Supply cables enter our motor through a box on its frame. It must fit in any quarter turn, so that they can leave on any side. Heights run from the frame's top face, plan sizes from the box centre.

Frame: four M4 x 12 screws on a 56 mm square.

Base gasket: 69.5 mm square outside, 63.5 inside, 1.5 thick, squeezed to 1.2; glued to the box.

Standing on the frame, inside the box: a terminal board 30 mm wide, reaching 28 from the centre, studs 30.5 high; an earth post reaching 26.

Lid: M4 x 14 screws on an 80 mm square, 7.3 mm of each taken by lid and washer; its rim leaves 91.6 mm square. Its gasket covers 81 to 90.4 mm square, but at the corners it passes inside the screws, where bare collars on the lid meet the box.

Cable fittings: M25 x 1.5 and M20 x 1.5 on one side, 35 and 31 mm across, threads 8 long.

IP55; earth must pass from frame to lid. 30,000 a year.

The box has to keep out hosed water, conduct earth and turn in quarter steps. A380, die cast, does this in one piece at 30,000 a year, with one slide for the entry face and its two holes.

The floor opening is a 60 mm square with its corners left in for the screws. It is the same from all four sides, so the terminal board passes in every position. Under each screw a bare collar, 1.2 mm high, stops the gasket at 20% squeeze and carries the earth.

The entries sit in a bay whose face is 45.5 mm from the centre. The 8 mm threads then end at 37.5 mm, clear of the board's 28 mm. The bay's wall is 5 mm thick for 5 / 1.5 = 3.3 turns of thread; the side walls are about 3 mm or less. The entry centres are 34.5 mm apart, which leaves 1.5 mm between the fittings.

The top flange is 90 mm square and fits inside the lid's rim. Its corners are 7.5 mm thick, enough for the 6.7 mm of lid screw that reaches them.

The model, in CadQuery:

```python
"""Terminal box. z = 0 is the underside of its floor, 1.2 above the frame's top face."""

from math import radians, tan

import cadquery as cq

DRAFT, CORE_DRAFT, WALL = 1.5, 3, 3
OPENING = 60
LAND_AT = 22.5
NECK_SCREWS = 56
GASKET_SET = 1.2
BOX_COLLAR_D = 7
BASE_W, BOX_W, BOX_H, FLANGE_W, FLANGE_T, EAR_T, LID_SCREWS = 72, 79, 42, 90, 4, 7.5, 80
ENTRY_AT, ENTRY_W, ENTRY_H, ENTRY_R, ENTRY_Z, ENTRY_WALL = 45.5, 66, 38.5, 16, 22.5, 5
GLANDS = {25: (-17, 31, 35.5, 18), 20: (17.5, 27, 33.5, 15.5)}  # EN 60423 thread: place, spanner, length, mouth


def slope(degrees):
    return tan(radians(degrees))


def level(z):
    return cq.Workplane("XY", origin=(0, 0, z))


def rounded_square(width, radius):
    return cq.Sketch().rect(width, width).vertices().fillet(radius)


def loft_squares(sections):
    """Lofts straight through rounded squares, each given as (z, width, radius)."""
    squares = [rounded_square(width, radius).moved(cq.Location(cq.Vector(0, 0, z))) for z, width, radius in sections]
    return cq.Workplane("XY").placeSketch(*squares).loft(ruled=True)


def opening():
    """The passage through the box floor."""
    a, b = OPENING / 2, LAND_AT
    points = [(a, b), (b, b), (b, a), (-b, a), (-b, b), (-a, b),
              (-a, -b), (-b, -b), (-b, -a), (b, -a), (b, -b), (a, -b), (a, b)]
    inner_corners = cq.selectors.BoxSelector((-b - 0.5, -b - 0.5, -1), (b + 0.5, b + 0.5, 1))
    return (
        cq.Sketch()
        .polygon(points)
        .vertices(">X or <X or >Y or <Y")
        .fillet(2)
        .reset()
        .vertices(inner_corners)
        .fillet(5)
    )


def entry_bay(inset=0):
    """The U-shaped bay that carries the glands."""
    top = ENTRY_W / 2 - inset
    height = ENTRY_H - inset
    bottom = top - height * slope(DRAFT)
    z = BOX_H - height
    outline = (
        cq.Sketch()
        .polygon([(-bottom, z), (bottom, z), (top, BOX_H), (-top, BOX_H), (-bottom, z)])
        .vertices("<Y")
        .fillet(ENTRY_R - inset)
    )
    return cq.Workplane("YZ", origin=(OPENING / 2, 0, 0)).placeSketch(outline).extrude(ENTRY_AT - OPENING / 2)


def box_room():
    def wall_x(z):
        return ENTRY_AT - ENTRY_WALL + (z - ENTRY_Z) * slope(DRAFT)

    behind_wall = (
        cq.Workplane("XZ")
        .polyline([(20, -5), (wall_x(-5), -5), (wall_x(50), 50), (20, 50)])
        .close()
        .extrude(ENTRY_W, both=True)
    )
    return (
        entry_bay(2.4)
        .intersect(behind_wall)
        .union(loft_squares([(WALL, BASE_W - 4, 8.5), (8, BOX_W - 6, 8.5), (BOX_H, BOX_W - 4, 8.5)]))
        .union(level(WALL).placeSketch(opening()).extrude(-WALL, taper=5))
    )


def collars(z, pitch, diameter):
    """A bare collar round each screw stops the gasket's squeeze at 20% and carries the earth across it."""
    return level(z).rarray(pitch, pitch, 2, 2).circle(diameter / 2).extrude(-GASKET_SET, taper=CORE_DRAFT)


def box_casting():
    rise = BOX_H - 7
    body = loft_squares(
        [(0, BASE_W - 0.3, 3), (2.5, BASE_W, 3), (7, BOX_W, 9), (BOX_H, BOX_W + 2 * rise * slope(1), 9.5)]
    )
    flange = level(BOX_H).placeSketch(rounded_square(FLANGE_W, 4)).extrude(-FLANGE_T, taper=DRAFT)
    ears = (
        level(BOX_H)
        .rarray(LID_SCREWS - 2, LID_SCREWS - 2, 2, 2)
        .placeSketch(rounded_square(12, 4))
        .extrude(-EAR_T, taper=CORE_DRAFT)
    )
    return (
        body.union(flange)
        .union(ears)
        .union(entry_bay())
        .union(collars(0, NECK_SCREWS, BOX_COLLAR_D))
        .cut(box_room())
    )


box = box_casting()
for thread, (place, *_) in GLANDS.items():
    box = box.cut(cq.Workplane("YZ", origin=(ENTRY_AT, place, ENTRY_Z)).circle(thread / 2).extrude(-10))
box = box.cut(level(WALL).rarray(NECK_SCREWS, NECK_SCREWS, 2, 2).circle(2.25).extrude(-(WALL + GASKET_SET)))
box = box.cut(level(BOX_H).rarray(LID_SCREWS, LID_SCREWS, 2, 2).circle(2).extrude(-EAR_T))

result = box
```
